- This is the pivot between a lifting strut and the leg frame of a bedside exercise machine.
- Fork on the strut: round, 18.8 mm across, with a 6.7 mm gap and a 6 mm reamed hole through both cheeks.
- In the gap, centred: a lug with a bronze bush, 6 mm bore and 6 mm long.
- Load: up to 400 N across the pivot, swinging through about 125 degrees about once a minute for hours a day.
- It is wiped with disinfectant and stands near bedding, so nothing sharp.
- The fitter must be able to take it out again with hand tools, from the side.
- 600 a year.

A removable pivot in a 6 mm hole, with disinfectant about, suggests a headed pin in stainless 303, which turns well. It is made in one go on the lathe.

The shank is 5.96 mm, free in the 6 mm bush. A head 9 mm across and 2 mm thick stops it on one side of the fork. On the other, a groove of 5 mm diameter takes a standard DIN 6799 clip, which pushes on sideways. Head and groove are 19 mm apart, so the 18.8 mm fork keeps 0.2 mm of play and isn't pinched. The tip runs 3 mm past the groove's start and has a 0.5 mm chamfer to find the holes. Both edges of the head's rim have a 0.5 mm chamfer too: left square from the lathe, they can scratch a hand or catch the bedding. That goes for the inner edge as well, since the fork is round and falls away more than 1 mm below it. The 8 mm face that is left reaches 1 mm past the 6 mm hole, and bears there on the crown of the fork.

Bending decides the strength. With 200 N in each cheek the moment is about 980 N mm, and a 5.96 mm shank sees 980 / 20.8 = 47 N/mm², which is low for this steel. The bush carries 400 / (6 × 6) = 11 N/mm².

The model, in CadQuery:

```python
"""Strut pin."""

import cadquery as cq


def turned(*profile):
    """Revolves (diameter, z) corners about z."""
    return cq.Workplane("XZ").polyline([(d / 2, z) for d, z in profile]).close().revolve(360, (0, 0, 0), (0, 1, 0))


CLIPS = {6: (5, 11, 0.7), 8: (6, 12, 0.7), 10: (8, 16, 1)}  # DIN 6799 by shaft: groove, outside, thickness
STRUT_PIN = (6, 19)


def pin_profile(d, grip):
    shank, tip = d - 0.04, grip + 3
    # the head's rim is chamfered at both edges, for hands and bedding
    return [(0, tip), (shank - 1, tip), (shank, tip - 0.5), (shank, 0), (d + 2, 0), (d + 3, -0.5), (d + 3, -1.5), (d + 2, -2), (0, -2)]


def clip_groove(d, z):
    groove, _, t = CLIPS[d]
    return turned((groove, z), (2 * d, z), (2 * d, z + t + 0.1), (groove, z + t + 0.1))


def make_pin(d, grip):
    return turned(*pin_profile(d, grip)).cut(clip_groove(d, grip))


result = make_pin(*STRUT_PIN)
```
